A toy tank's speed is held by a small spinning weight. This gear drives the weight's pinion from the shaft that also carries the spark wheel.

Datum: the gear's own shaft.
- Shaft: 2 mm steel with a knurl; the gear must be fast on it.
- Pinion: 14 teeth, module 0.5, 20 degrees, profile shift +0.3, 12.0 mm away and 2.7 mm long.
- The weight should turn about 2.4 times as fast as this shaft.
- The gear rises through a slot in the tank's roof, 18.4 mm long and 3.0 mm wide. The roof lies 2.45 to 2.95 mm above the shaft's axis. The slot's middle is 1.3 mm from one end of the pinion.
- Torque is 4.2 N mm at worst; speed is about 1,500 rpm, in short runs.
- 100,000 a year, at toy cost.

At 12 mm centres a 14-tooth pinion of module 0.5 wants 34 teeth, which gives 2.43 to 1. The pinion is shifted by +0.3, so this gear takes -0.3 and the distance stays standard. It is 17.7 mm across the tips and clears the ends of the roof slot.

The tooth force is only 4.2/8.5 = 0.5 N, so strength doesn't choose the material. Plain DC01 sheet will do, blanked with teeth and bore in one stroke, tumbled and oiled.

I make it 1.0 mm thick for the sake of the bore. The gear sits directly on the knurled shaft without a boss, and that length is all that keeps it square. The price is a tooth only 0.64 mm wide at the pitch circle in thicker sheet, which is hard on the punch; soft steel eases that. In the 3 mm slot it has 1 mm each side.

The model, in FreeCAD:

```python
"""Governor gear."""

from math import acos, cos, degrees, pi, radians, sin, tan

import FreeCAD as App
import Part
from FreeCAD import Vector


def polar(r, angle):
    return Vector(r * cos(radians(angle)), r * sin(radians(angle)), 0)


MODULE, SHIFT, BACKLASH = 0.5, 0.3, 0.08
GOVERNOR_Z = 34
MAIN_T = 1
SHAFT_D = 2


def teeth(count, shift):
    """An involute spur gear of 20 degrees, with a tooth on +x."""
    pitch, pressure = MODULE * count / 2, radians(20)
    base, root, tip = pitch * cos(pressure), pitch + MODULE * (shift - 1.25), pitch + MODULE * (shift + 1)
    thickness = MODULE * (pi / 2 + 2 * shift * tan(pressure)) - BACKLASH / 2

    def flank(r, side, turn=0):
        a = acos(min(base / r, 1))
        return polar(r, turn + side * degrees(thickness / 2 / pitch + tan(pressure) - pressure - tan(a) + a))

    middle, step = (root + tip) / 2, 360 / count
    outline = []
    for k in range(count):
        turn = k * step
        outline += [
            Part.Arc(flank(root, -1, turn), flank(middle, -1, turn), flank(tip, -1, turn)).toShape(),
            Part.LineSegment(flank(tip, -1, turn), flank(tip, 1, turn)).toShape(),
            Part.Arc(flank(tip, 1, turn), flank(middle, 1, turn), flank(root, 1, turn)).toShape(),
            Part.LineSegment(flank(root, 1, turn), flank(root, -1, turn + step)).toShape(),
        ]
    return Part.Face(Part.Wire(outline))


count = GOVERNOR_Z
shift = -SHIFT
width = MAIN_T
bore = SHAFT_D

result = teeth(count, shift).extrude(Vector(0, 0, width)).cut(Part.makeCylinder(bore / 2, width))
Part.show(result)
```
